Hold a 190 g scanning lidar so that its beam runs 18.5 mm above the underside of a horizontal steel deck in an indoor robot. The scanner is 76 mm across, its beam lies 33 mm above its base, and the base has M3 threads on a 40 mm square; it stands upright through an 80 mm hole in the deck, which has M4 nuts around the hole's centre at 22 mm fore and aft and 60 mm to each side. Its lead leaves low at the rear, a computer's top lies 56 mm below the deck, van shocks of 3 g load the holder with about 6 N, and 1,000 a year are wanted.

The beam height fixes the depth: the scanner's base must sit 33 - 18.5 = 14.5 mm below the deck. A shallow tray hung under the hole does that, and a top-hat bend in one sheet is the simplest tray.

I use 1.9 mm DC01, laser-cut, bent and zinc-plated. With 6 N to carry, strength does not matter; the sheet only has to stay flat so that the beam stays level. The overall depth is 16.4 mm, far above the computer.

The walls stand 88 mm apart inside, which leaves 6 mm beside the scanner. Front and rear stay open, so the lead runs straight out and needs no hole. The part is 60 mm long, enough for both screw patterns. The feet reach 68 mm from the centre and have 4.5 mm holes for the deck's screws; the floor has four 3.4 mm holes for the M3 screws from below.

CAD program (CadQuery, mm):

```python
"""Lidar cradle. Hangs upside down under the deck."""

import cadquery as cq

THIN_SHEET = 1.9
CLEAR = {3: 3.4, 4: 4.5, 5: 5.5, 6: 6.6}
DECK_Z = 266.5
LIDAR_Z, LIDAR_D = 252, 76


def hat(half_width, height, foot, t, length):
    """A top-hat section across y that stands on z = 0."""
    w = half_width
    inner, outer = t, 2 * t  # bend radii
    half = (
        cq.Workplane("YZ")
        .moveTo(0, height)
        .lineTo(w - outer, height)
        .tangentArcPoint((w, height - outer), relative=False)
        .lineTo(w, t + inner)
        .tangentArcPoint((w + inner, t), relative=False)
        .lineTo(w + foot, t)
        .lineTo(w + foot, 0)
        .lineTo(w + inner, 0)
        .tangentArcPoint((w - t, outer), relative=False)
        .lineTo(w - t, height - outer)
        .tangentArcPoint((w - outer, height - t), relative=False)
        .lineTo(0, height - t)
        .close()
        .extrude(length / 2, both=True)
    )
    return half.mirror("XZ", union=True)


depth = DECK_Z - LIDAR_Z + THIN_SHEET
cradle = (
    hat(LIDAR_D / 2 + 8, depth, 22, THIN_SHEET, 60)
    .copyWorkplane(cq.Workplane("XY", origin=(0, 0, depth)))
    # screws to the deck, through the feet
    .rarray(2 * 22, 2 * 60, 2, 2)
    .hole(CLEAR[4])
    # screws to the lidar, through the crown
    .copyWorkplane(cq.Workplane("XY", origin=(0, 0, depth)))
    .rarray(2 * 20, 2 * 20, 2, 2)
    .hole(CLEAR[3])
)

result = cradle
```
